An oil level glass has a smaller thread than the hole in the crankcase cover that it must go into. This piece joins the two and lets oil reach the glass.

- Cover side: M27 x 1.5 hole, 13 mm deep, in a flat face 39 mm across; sealing ring 27 x 32 x 2.
- Glass side: G1/2 male thread 10 mm long, hexagon 27, sealing ring 21 x 26 x 1.5.
- Hot oil inside at no pressure, weather outside.
- Fitted and removed with an ordinary spanner. 600 a year.

Both threads are given, so the wall between them is the tight spot. A G1/2 hole of 20.96 mm inside the 24.8 mm thread relief leaves 1.9 mm. That is enough with no pressure, and it suits 6061-T6 bar, turned in the lathe with the flats milled.

The male thread is 9 mm long, with a 3 mm relief so that the collar pulls down square on its ring. The collar is 35 mm across and covers the 32 mm ring fully. Its first 2 mm stay round as a sealing face, and the 8 mm above carry a 32 mm hexagon.

The outer face is still 32 mm across after its chamfer, wider than the glass's 26 mm ring. The G1/2 thread runs right through the 22 mm length, so one tapping pass does it and oil has a straight way to the glass.

The part in FreeCAD (millimetres):

```python
"""Glass adapter."""

import math

import FreeCAD as App
import Part
from FreeCAD import Vector

G12 = (20.955, 1.814)
ADAPTER_OUT, ADAPTER_HEX = [(25, -12), (27, -11), (27, -3), (24.8, -3), (24.8, 0), (35, 0), (35, 9), (32, 10)], (32, 2)

bore = [(G12[0], ADAPTER_OUT[-1][1]), (G12[0], ADAPTER_OUT[0][1])]
points = [Vector(d / 2, 0, z) for d, z in ADAPTER_OUT + bore]
profile = Part.Face(Part.makePolygon(points + points[:1]))
# the seam lies in the middle of a flat, so no corner of the hexagon is split
profile.rotate(Vector(0, 0, 0), Vector(0, 0, 1), 30)
adapter = profile.revolve(Vector(0, 0, 0), Vector(0, 0, 1), 360)

flats, z0 = ADAPTER_HEX
corner = flats / 2 / math.cos(math.pi / 6)
corners = [
    Vector(corner * math.cos(math.radians(60 * i)), corner * math.sin(math.radians(60 * i)), z0)
    for i in range(6)
]
hexagon = Part.Face(Part.makePolygon(corners + corners[:1])).extrude(Vector(0, 0, 20 - z0))
around_hex = Part.makeCylinder(30, 20 - z0, Vector(0, 0, z0)).cut(hexagon)

result = adapter.cut(around_hex)
Part.show(result)
```
